Three of these help to keep a toy car's axles from sliding sideways, which makes 300,000 a year. Each sits on a 2 mm steel axle, up to 0.03 mm under size, and turns with it. Measured from the car's middle, the chassis edge is at 17.5 mm and the end of the wheel's 5.4 mm boss is at 21.3 mm; 0.3 mm of play must remain at the chassis. A child starts the piece on the axle by hand, either way round, and the wheel pushes it to its place. It rubs dry on ABS under light side loads, at up to 610 rpm and 60 °C.

Of the 3.8 mm between chassis and boss, 0.3 mm is play, so the collar is 3.5 mm long. Its 5.8 mm diameter covers the whole end of the wheel's boss, which backs it against side loads. The grip therefore only has to make it turn with the axle.

HDPE slides well on ABS without grease and yields easily under a push fit. At this volume it is injection moulded.

The bore clears the axle at 2.1 mm, and three ribs, 0.2 mm wide, stand in to 1.91 mm. They touch only about a tenth of the axle's circumference, which keeps the push low. A cone at each end opens the mouth to 2.7 mm and runs on over the ribs, so the child can start the collar from either side.

The part in build123d (millimetres):

```python
"""Collar. Its end toward the chassis is at z = 0, 17.8 mm from the car's middle; +z points outward along the axle."""

from build123d import *

LEAD_IN = 0.3
AXLE_D = 2
PRESS_BORE = AXLE_D + 0.1
PRESS_GRIP = AXLE_D - 0.09
GRIP_RIBS, GRIP_RIB_W = 3, 0.2  # the ribs crush, so their width sets the force
RIB_START = LEAD_IN + 0.1  # from a bore's mouth to where its ribs stand at full height
COLLAR_D, COLLAR_L = 5.8, 3.5
ON_FACE = (Align.CENTER, Align.CENTER, Align.MIN)


def ribbed_bore(bore=PRESS_BORE, grip=PRESS_GRIP, rib_w=GRIP_RIB_W):
    """The section of a press bore: three narrow ribs stand in to the diameter grip."""
    with BuildSketch() as section:
        Circle(bore / 2)
        with PolarLocations(0, GRIP_RIBS):
            Rectangle(bore, rib_w, align=(Align.MIN, Align.CENTER), mode=Mode.SUBTRACT)
        Circle(grip / 2)
    return section.sketch


def press_hole(length, bore=PRESS_BORE, grip=PRESS_GRIP, rib_w=GRIP_RIB_W):
    """A ribbed hole from z = 0 up, with a lead-in at each end that runs on over the ribs."""
    with BuildPart() as hole:
        extrude(ribbed_bore(bore, grip, rib_w), amount=length)
        with Locations(Plane.XY, Plane((0, 0, length), z_dir=(0, 0, -1))):
            Cone(bore / 2 + LEAD_IN, bore / 2 + LEAD_IN - RIB_START, RIB_START, align=ON_FACE)
    return hole.part


with BuildPart() as collar:
    Cylinder(COLLAR_D / 2, COLLAR_L, align=ON_FACE)
    add(press_hole(COLLAR_L), mode=Mode.SUBTRACT)

result = collar.part
```
